An air cylinder of 80 mm bore is closed at the back by this cap, which also carries one air port and the adjuster for the soft stop. All depths are from its outer mounting face.

- The barrel, 97 mm square, begins at 17.
- The machine has a 12 mm centring pin, up to 2.5 mm long, and four M10 screws on an 82 mm square.
- With the piston home, its 40 mm cushion tube reaches 6.6 and the end of the rod's thread reaches 8.0. The rubber stop may give another 1.1 mm.
- A floating seal, 40 x 48 x 3, closes round the tube and needs a solid face behind it.
- The rubber stop ring occupies 56 to 76.4 mm diameter, from 5.5.
- G1/8 port and 6 mm needle share one side.
- Eight M5 screws at (±28.7, ±42.2) and swapped.
- Pressure up to 14 bar; 10,000 needed yearly.

The floor is squeezed from both sides: the pin's recess comes in from outside and the rod's end from inside. The gallery floor is at 4.5 mm, which would leave 1.9 mm under a recess 2.6 mm deep. A pad 18 mm across raises the middle to 5.5 mm and makes that 2.9 mm. The rod's end still clears it by 2.5 mm, or 1.4 mm with the rubber pressed in.

The cap is die-cast in A380, since its pockets are cored and 10,000 a year repay the die. The gallery is cast to about 39.8 mm and then bored to 41. This leaves 0.5 mm round the cushion tube, so the seal's heel is backed almost to the tube.

A rib across the stop ring's pocket holds the port's and the needle's passages. A 79.94 mm spigot centres the cap in the bore, and an O-ring gland 1.55 mm deep surrounds it.

The model, in CadQuery:

```python
"""Rear cap."""

from math import radians, sin, tan
import cadquery as cq

BORE = 80
CAP = 17
HALF = 48.5  # half the barrel's width
MOUNT = 41  # half the UNITOP hole square
MOUNT_D = 10
SLOT_AT = 21
SLOT_DEPTH = 4.6
SLOT_WIDTH = 6.4
VEE_AT, VEE_DEPTH = 33.7, 3
SCREW_AT = (28.7, 42.2)
CAP_HALF, CAP_DRAFT = 48.3, 1.2
NOTCH_WIDTH = SLOT_WIDTH + 0.2  # a switch slides through the cap into its slot
FIELD_DEPTH, FIELD_R = 0.5, 0.4
FIELD_EDGE = [(19.5, 52, 0), (19.5, 36.6, 4), (22.3, 32.5, 4), (22.3, 28.3, 3), (18.5, 24.5, 1)]
DISC_D = 47
SCREW_POCKET_R, SCREW_SEAT, POCKET_DRAFT = 6.3, 5.5, 5
RECESS_AT, RECESS_R, RECESS_DEPTH, MOUNT_MOUTH = 39, 6.3, 2.5, 10.6
CENTRING_D, CENTRING_DEPTH = 12, 2.6  # ISO 21287 rear centring recess
SPIGOT_D, SPIGOT_BORE, SPIGOT_H, SPIGOT_EDGE = 79.94, 77.2, 2.2, 0.2
GLAND_IN, GLAND_OUT, GLAND_DEPTH = 80.2, 85.4, 1.55
GALLERY_CORE, GALLERY_MOUTH, GALLERY_FLOOR = 39.8, 44, 4.5
GALLERY_D, GALLERY_END = 41, 5.5  # bored close round the cushion spigot, so that the seal's whole heel is backed
REAR_PAD_D, REAR_PAD_H = 18, 5.5
CUSHION_GROOVE_D, CUSHION_GROOVE = 48.4, (12.3, 15.8)
POCKET_IN, POCKET_OUT, POCKET_FLOOR = 56, 76.4, 5.5
BEAD_GROOVE_D, BEAD_GROOVE_AT, BEAD_GROOVE_W = 77.8, 13.9, 1.2
BRIDGE, BRIDGE_TOP = (-15, 12), 13.5
SCREW_HOLE = 5.4
CHAMFER = 0.4
CORE_DRAFT, CORE_R, SMALL_CORE_FLOOR = 3, 1, 7
BRIDGE_CORE = [(-4.4, 26, 1.8), (0.2, 26, 1.8), (0.2, 36.8, 1.8), (-4.4, 36.8, 1.8)]
PAD_CORE = [(-16.2, 46.9, 1.5), (-16.2, 40.9, 1.3), (0, 45.6, 43.7), (16.2, 40.9, 1.3), (16.2, 46.9, 1.5)]
PORT_CORE = [(12.6, 46.5, 1.5), (12.6, 42, 1.5), (16.3, 40.6, 1.3), (16.3, 46.5, 1.5)]
CORNER_CORE = [(25.3, 36.6, 1.5), (36.6, 25.3, 1.5), (37.4, 34, 2), (34, 37.4, 2)]
NOTCH_CORE_AT, TOP_CORE_AT, CORE_PIN_D = (21.6, 40.1), (-2, 45.3), 3.4
PORT_Z, PORT_AT, NEEDLE_AT = 7.5, 6, -10
PORT_D = 9.73
PORT_DRILL = 8.8
PORT_FACE_D, PORT_FACE = 15, 47.5  # the sealing face of ISO 1179-1
PORT_THREAD, PORT_DEPTH, PASSAGE_D = 8, 10.5, 5.8
RING_D = 10
RING_FLOOR = 43.9
RING_DRILL = 9.5
RING_THREAD_END = RING_FLOOR + 0.8
NEEDLE_BORE, NEEDLE_BORE_FLOOR = 8.5, 37.8  # the floor stops the collar 0.4 past the seat, and spares the cone
NEEDLE_D = 6
NEEDLE_DRILL = 5.5
NEEDLE_THREAD_END = 28
NEEDLE_SEAT = 22.5
THROAT_D = 3
BLEED_D, BLEED_AT = 2, 24
PASSAGE_END = 15.5  # the drills' points end in the gallery
DRILL_POINT = 140
SLEEVE_D = 40
HAND = -1  # the rear cap's ports are handed opposite to the front's
LAP = 10  # how far the quarters of a drafted outline reach past the middle


def slope(degrees):
    return tan(radians(degrees))


def outline(corners, plane="XY", height=0):
    """A closed wire through corners (u, v), or (u, v, radius) where they are rounded."""
    points, turns = [cq.Vector(c[0], c[1], 0) for c in corners], []
    for k, corner in enumerate(corners):
        here, radius = points[k], sum(corner[2:])
        if not radius:
            turns.append([here])
            continue
        back, ahead = (points[k - 1] - here).normalized(), (points[(k + 1) % len(points)] - here).normalized()
        half = back.getAngle(ahead) / 2
        bulge = (back + ahead).normalized() * (radius * (1 / sin(half) - 1))
        turns.append([here + back * (radius / tan(half)), here + bulge, here + ahead * (radius / tan(half))])
    start = turns[0][-1]
    wire = cq.Workplane(plane, origin=(0, 0, height)).moveTo(start.x, start.y)
    for turn in turns[1:] + turns[:1]:
        wire = wire.lineTo(turn[0].x, turn[0].y)
        if len(turn) == 3:
            wire = wire.threePointArc((turn[1].x, turn[1].y), (turn[2].x, turn[2].y))
    return wire.close()


def round_piece(corners):
    """A round piece from its half section (radius, z)."""
    return outline(corners, "XZ").revolve(360, (0, 0, 0), (0, 1, 0))


def ring(outer_d, inner_d, z, height):
    return cq.Workplane("XY", origin=(0, 0, z)).circle(outer_d / 2).circle(inner_d / 2).extrude(height)


def turned(piece, angle):
    return piece.rotate((0, 0, 0), (0, 0, 1), angle)


def spread(piece, places):
    """Copies of a piece at places (x, y)."""
    return piece.newObject([piece.val().moved(cq.Location((x, y, 0))) for x, y in places])


def quarter_round(eighth, corner=()):
    """Mirrors an eighth of an outline, from the middle of the top toward the right, into a quarter."""
    return [*eighth, *corner, *[(c[1], c[0], *c[2:]) for c in reversed(eighth)]]


def all_round(eighth, corner=()):
    """Mirrors and turns the places in an eighth into the whole."""
    quarter, whole = quarter_round(eighth, corner), []
    for _ in range(4):
        whole += quarter
        quarter = [(c[1], -c[0], *c[2:]) for c in quarter]
    return whole


def drafted(eighth, corner, z, height, taper):
    """A drafted block from an eighth of its outline, joined from four quarters that overlap in the middle."""
    edge = eighth[0][1]
    corners = [(-LAP, edge), *quarter_round(eighth, corner), (edge, -LAP), (-LAP, -LAP)]
    quarter = outline(corners, height=z).extrude(height, taper=taper)
    block = quarter
    for angle in (90, 180, 270):
        block = block.union(turned(quarter, angle))
    return block


SCREWS = all_round([SCREW_AT])
MOUNTS = all_round([], [(MOUNT, MOUNT)])


def vee(half, rib_radius, lug_radius):
    """The groove between a screw's rib and the corner lug."""
    return [(VEE_AT - VEE_DEPTH, half, rib_radius), (VEE_AT, half - VEE_DEPTH, 1), (VEE_AT + VEE_DEPTH, half, lug_radius)]


def recess(radius):
    return round_piece([(0, 0), (radius, 0), (radius - RECESS_DEPTH * slope(POCKET_DRAFT), RECESS_DEPTH, 0.6), (0, RECESS_DEPTH)])


def cap_outside():
    """A cap as the fixed half of its die forms it: z = 0 is the mounting face, z = CAP the joint face."""
    left, right, floor = SLOT_AT - NOTCH_WIDTH / 2, SLOT_AT + NOTCH_WIDTH / 2, CAP_HALF - SLOT_DEPTH
    notch = [(left, CAP_HALF, 1), (left, floor, 0.8), (right, floor, 0.8), (right, CAP_HALF, 2)]
    screw_pockets = (
        cq.Workplane("XY")
        .pushPoints([(x, SCREW_AT[1] + SCREW_POCKET_R) for x in (-SCREW_AT[0], SCREW_AT[0])])
        .slot2D(4 * SCREW_POCKET_R, 2 * SCREW_POCKET_R, 90)
        .extrude(SCREW_SEAT, taper=POCKET_DRAFT)
        .faces(">Z").edges().fillet(0.8)
    )
    cap = drafted(notch + vee(CAP_HALF, 4, 6), [(CAP_HALF, CAP_HALF, CAP_HALF - MOUNT)], CAP, -CAP, CAP_DRAFT)
    # The corner lands and the centre disc stand proud of a cross-shaped field
    cap = cap.cut(drafted(FIELD_EDGE, [], 0, FIELD_DEPTH, 20))
    cap = cap.union(round_piece([(0, FIELD_DEPTH + 1), (DISC_D / 2 + FIELD_DEPTH + 1, FIELD_DEPTH + 1), (DISC_D / 2, 0), (0, 0)]))
    for angle in (0, 90, 180, 270):
        cap = cap.cut(turned(screw_pockets, angle))
    # A recess round each mounting hole leaves a rim at the corner
    cap = cap.cut(spread(recess(RECESS_R), all_round([], [(RECESS_AT, RECESS_AT)])))
    cap = cap.cut(spread(recess(MOUNT_MOUTH / 2), MOUNTS))
    # The field blends into the four sides
    return (
        cap.edges()
        .filter(lambda e: e.geomType() == "LINE"
                and abs(e.Center().z - FIELD_DEPTH) < 0.01
                and max(abs(e.Center().x), abs(e.Center().y)) > CAP_HALF - 1)
        .fillet(FIELD_R)
    )


def bridge(left, right, top):
    """The rib that carries the port's and the needle's passages across the buffer's pocket."""
    low = POCKET_FLOOR - 1
    foot = (top - low) * slope(CORE_DRAFT)
    return outline([(left - foot, low), (right + foot, low), (right, top, CORE_R), (left, top, CORE_R)], "XZ").extrude(-BORE / 2)


def small_core(corners, hand=1):
    """A drafted pocket that thins a heavy place, from its outline on the joint face."""
    return (
        outline([(hand * u, v, r) for u, v, r in corners], height=CAP)
        .extrude(SMALL_CORE_FLOOR - CAP, taper=CORE_DRAFT)
        .faces("<Z").edges().fillet(0.6)
    )


def cap_cores():
    """The hollows that the moving half of the die forms. The gallery's wall is bored afterwards."""
    top, lean = CAP + SPIGOT_H + 1, slope(CORE_DRAFT)
    r, tip = CORE_PIN_D / 2, CORE_PIN_D / 2 - (CAP - SMALL_CORE_FLOOR) * lean
    pin = round_piece([(0, SMALL_CORE_FLOOR), (tip, SMALL_CORE_FLOOR, 0.6), (r, CAP), (0, CAP)])
    # The buffer's pocket
    deep = (CAP - POCKET_FLOOR) * lean
    cores = (
        round_piece([(POCKET_IN / 2, CAP), (POCKET_IN / 2 + deep, POCKET_FLOOR), (POCKET_OUT / 2 - deep, POCKET_FLOOR), (POCKET_OUT / 2, CAP)])
        .cut(bridge(*sorted(HAND * u for u in BRIDGE), BRIDGE_TOP))
        .faces("<Z").edges().fillet(CORE_R)
    )
    # The gallery that the cushion spigot enters, and the room inside the centring spigot
    seat = CUSHION_GROOVE[0] + CHAMFER
    floor = [(0, REAR_PAD_H), (REAR_PAD_D / 2, REAR_PAD_H, CORE_R), (REAR_PAD_D / 2 + 2, GALLERY_FLOOR, CORE_R)]
    wall = [(GALLERY_CORE / 2, GALLERY_FLOOR, CORE_R), (GALLERY_CORE / 2 + (seat - GALLERY_FLOOR) * lean, seat, 0.6),
            (GALLERY_MOUTH / 2 - (CAP - seat) * lean, seat, 0.6), (GALLERY_MOUTH / 2, CAP, 0.6)]
    cores = cores.union(round_piece(
        [(0, top), *floor, *wall, (SPIGOT_BORE / 2, CAP, 0.4), (SPIGOT_BORE / 2 + (top - CAP) * 2 * lean, top)]))
    # Pockets thin the bridge, and the rim outside the O-ring
    for corners in (BRIDGE_CORE, PORT_CORE):
        cores = cores.union(small_core(corners, HAND))
    for angle in (0, 90, 180, 270):
        cores = cores.union(turned(small_core(CORNER_CORE), angle))
    for angle in (90, 180, 270):
        cores = cores.union(turned(small_core(PAD_CORE), angle))
    cores = cores.union(spread(pin, [*all_round([NOTCH_CORE_AT]), (HAND * TOP_CORE_AT[0], TOP_CORE_AT[1])]))
    # Holes for the cap screws
    length = CAP - SCREW_SEAT
    screw_hole = round_piece([(0, SCREW_SEAT), (SCREW_HOLE / 2, SCREW_SEAT), (SCREW_HOLE / 2 + length * lean, CAP), (0, CAP)])
    return cores.union(spread(screw_hole, SCREWS))


def port_hole():
    r, top, floor = PORT_D / 2, HALF, PORT_FACE - PORT_DEPTH
    cone = floor - (PORT_DRILL - PASSAGE_D) / 2 / slope(DRILL_POINT / 2)
    return round_piece([
        (0, top), (PORT_FACE_D / 2, top), (PORT_FACE_D / 2, PORT_FACE), (r + 0.2, PORT_FACE), (r, PORT_FACE - 0.2), (r, PORT_FACE - PORT_THREAD),
        (PORT_DRILL / 2, PORT_FACE - PORT_THREAD), (PORT_DRILL / 2, floor), (PASSAGE_D / 2, cone),
        (PASSAGE_D / 2, PASSAGE_END), (0, PASSAGE_END)])


def needle_hole():
    room = NEEDLE_SEAT + (NEEDLE_DRILL - THROAT_D) / 2 / slope(DRILL_POINT / 2)
    return round_piece([
        (0, HALF), (RING_D / 2, HALF), (RING_D / 2, RING_THREAD_END), (RING_DRILL / 2, RING_THREAD_END), (RING_DRILL / 2, RING_FLOOR),
        (NEEDLE_BORE / 2 + 0.3, RING_FLOOR), (NEEDLE_BORE / 2, RING_FLOOR - 0.5),
        (NEEDLE_BORE / 2, NEEDLE_BORE_FLOOR), (NEEDLE_D / 2, NEEDLE_BORE_FLOOR), (NEEDLE_D / 2, NEEDLE_THREAD_END),
        (NEEDLE_DRILL / 2, NEEDLE_THREAD_END), (NEEDLE_DRILL / 2, room), (THROAT_D / 2, NEEDLE_SEAT),
        (THROAT_D / 2, PASSAGE_END - 1), (0, PASSAGE_END - 1)])


def on_top(hole, x):
    """Places a hole on the ports' side of a cap, with its z pointing out of the cap."""
    return hole.rotate((0, 0, 0), (1, 0, 0), -90).translate((x, 0, PORT_Z))


top = CAP + SPIGOT_H
part = cap_outside()
part = part.union(round_piece([(0, CAP), (SPIGOT_D / 2, CAP), (SPIGOT_D / 2, top - SPIGOT_EDGE), (SPIGOT_D / 2 - SPIGOT_EDGE, top), (0, top)]))
part = part.cut(cap_cores())
# The gallery's bore
part = part.cut(ring(GALLERY_D, GALLERY_CORE - 2 * CORE_R, GALLERY_END, CAP - GALLERY_END))
# Grooves of the cushion seal and the O-ring
part = part.cut(ring(CUSHION_GROOVE_D, SLEEVE_D, CUSHION_GROOVE[0], CUSHION_GROOVE[1] - CUSHION_GROOVE[0]))
part = part.cut(ring(GLAND_OUT, GLAND_IN, CAP, -GLAND_DEPTH))
# Groove for the buffer's bead
part = part.cut(ring(BEAD_GROOVE_D, POCKET_OUT - 2, BEAD_GROOVE_AT, BEAD_GROOVE_W))
part = part.cut(cq.Workplane("XY").circle(CENTRING_D / 2).extrude(CENTRING_DEPTH))
# Mounting threads, port, needle's seat, and the bleed hole from the chamber to that seat
part = part.cut(cq.Workplane("XY").pushPoints(MOUNTS).circle(MOUNT_D / 2).extrude(top))
part = part.cut(on_top(port_hole(), HAND * PORT_AT))
part = part.cut(on_top(needle_hole(), HAND * NEEDLE_AT))
part = part.cut(
    cq.Workplane("XY", origin=(0, 0, PORT_Z)).center(HAND * NEEDLE_AT, BLEED_AT).circle(BLEED_D / 2).extrude(CAP - PORT_Z))

result = part
```
